Double-acting piston for a gripper, 3 to 8 bar, 9.6 mm of stroke. Heights are from the face it rests on when closed.

- Cylinder: 63 mm, smooth from 7.6 to 24.5 mm, where an air gallery cuts into its wall; roof at 26.5 mm.
- Closed stop: the floor of a 36 mm well, 4.5 mm deep, in the cover below.
- Open stop: the end of a 26 mm bush around the rod, at 18.6 mm.
- Rod: 17.95 mm, its end at 6 mm when closed, with an M6 thread for a countersunk screw from below. The joint must not leak. The screw carries up to 2.3 kN.
- Bought parts to hold: piston O-ring 58 × 2.5, joint O-ring 7 × 1.5, guide ring 2.5 × 1.5 mm, and a brittle ring magnet 55 × 47 × 3 mm for switches outside the cylinder.
- It is fitted blind from below, at any angle.
- 500 needed yearly.

Fitting at any angle settles the form: every feature is round, and the part is turned from bar, with only the magnet's groove milled. 7075-T6 is light and strong enough for the thin places.

A 34 mm hub, 6.5 mm high, enters the cover's well and is the closed stop. It is also the handle at assembly. Above it, a 62.6 mm rim carries the guide ring and the seal, both above 7.6 mm when closed and below 24.5 mm when open, so they never leave the smooth bore. The seal's groove then ends at 24.3 mm, so it can't sit more than 0.2 mm higher. The seal's groove is 58.7 mm, which squeezes the O-ring by 14%.

From the top, a 27 mm well 7 mm deep swallows the bush, so the stop costs no length. Its floor stands at 9 mm and meets the bush after 9.6 mm. Below it come a 3 mm seat for the rod and a recess for the joint's O-ring.

The magnet's groove leaves 0.5 mm on each side for a soft adhesive, since the warm aluminium grows more than the ring. Only 1.35 mm of wall is left between it and the seal's groove.

The model, in OpenSCAD:

```openscad
// Piston. z from the end of the hub

$fn = 180;
eps = 0.01;

LEAD = 0.3;
CLEARANCE_HOLE = 6.6;  // M6
BORE_D = 63;  // honed
ROD_D = 18;
PISTON_HUB_H = 6.5;
PISTON_RIM_H = 9.5;
PISTON_WELL_DEPTH = 7;
PISTON_H = PISTON_HUB_H + PISTON_RIM_H;
BUSH_FLANGE_D = 26;
PISTON_GROOVE_D = 58.7;
PISTON_GROOVE_W = 3.4;
PISTON_GROOVE_Z = PISTON_HUB_H + 4.8;
END_SEAL = [7, 1.5];
END_SEAT_D = END_SEAL[0] + 2 * END_SEAL[1];
END_SEAT_DEPTH = 1.15;
WELL_D = 36;  // its floor stops the closing piston
SUNK_HEAD = 2.24;  // ISO 10642: head over thread diameter
HEAD_SUNK = 0.15;  // how far it lies under the face
PISTON_D = BORE_D - 0.4;
PISTON_EDGE = 0.4;
PISTON_HUB_D = WELL_D - 2;  // it is gripped here
PISTON_WELL_D = BUSH_FLANGE_D + 1;
WEAR_RING_T = 1.5;
WEAR_GROOVE_D = BORE_D - 2 * WEAR_RING_T - 0.06;
WEAR_GROOVE_W = 2.6;
WEAR_GROOVE_Z = PISTON_HUB_H + 1.2;
ROD_SEAT_DEPTH = 3;
PISTON_SCREW_M = 6;
MAGNET_D = 55;
MAGNET_BORE = 47;
MAGNET_H = 3;
MAGNET_GAP = 0.5;  // on each side, for an elastic bed: the warm piston grows and the brittle ring does not
MAGNET_SUNK = 0.2;
MAGNET_SEAT_DEPTH = MAGNET_H + MAGNET_SUNK;

// A flat-bottomed hole down from z = 0, with a 90 degree lead-in.
module hole(d, depth, lead = 0) {
    rotate_extrude()
        polygon([
            [0, -depth],
            [d / 2, -depth],
            [d / 2, -lead],
            [d / 2 + lead + eps, eps],
            [0, eps]
        ]);
}

module ring_groove(outer_d, root_d, z, width) {
    translate([0, 0, z])
        linear_extrude(width)
            difference() {
                circle(outer_d / 2 + 1);
                circle(root_d / 2);
            }
}

module body() {
    r = PISTON_D / 2;
    hub_r = PISTON_HUB_D / 2;
    rotate_extrude()
        polygon([
            [0, 0],
            [hub_r - PISTON_EDGE, 0],
            [hub_r, PISTON_EDGE],
            [hub_r, PISTON_HUB_H],
            [r - PISTON_EDGE, PISTON_HUB_H],
            [r, PISTON_HUB_H + PISTON_EDGE],
            [r, PISTON_H - PISTON_EDGE],
            [r - PISTON_EDGE, PISTON_H],
            [0, PISTON_H]
        ]);
}

// Clearance hole up from z = 0, with a 90 degree countersink.
module screw_hole() {
    sink_r = SUNK_HEAD * PISTON_SCREW_M / 2 + HEAD_SUNK;
    translate([0, 0, -eps]) {
        cylinder(h = PISTON_H, d = CLEARANCE_HOLE);
        cylinder(h = sink_r + eps, r1 = sink_r + eps, r2 = 0);
    }
}

module magnet_seat() {
    outer_r = MAGNET_D / 2 + MAGNET_GAP;
    inner_r = MAGNET_BORE / 2 - MAGNET_GAP;
    translate([0, 0, PISTON_H])
        rotate_extrude()
            polygon([
                [inner_r, -MAGNET_SEAT_DEPTH],
                [outer_r, -MAGNET_SEAT_DEPTH],
                [outer_r, -LEAD],
                [outer_r + LEAD + eps, eps],
                [inner_r - LEAD - eps, eps],
                [inner_r, -LEAD]
            ]);
}

module piston() {
    difference() {
        body();
        ring_groove(PISTON_D, WEAR_GROOVE_D, WEAR_GROOVE_Z, WEAR_GROOVE_W);
        ring_groove(PISTON_D, PISTON_GROOVE_D, PISTON_GROOVE_Z, PISTON_GROOVE_W);
        translate([0, 0, PISTON_H])
            hole(PISTON_WELL_D, PISTON_WELL_DEPTH, lead = LEAD);
        translate([0, 0, PISTON_H - PISTON_WELL_DEPTH]) {
            hole(ROD_D, ROD_SEAT_DEPTH, lead = LEAD);
            hole(END_SEAT_D, ROD_SEAT_DEPTH + END_SEAT_DEPTH);
        }
        screw_hole();
        magnet_seat();
    }
}

piston();
```
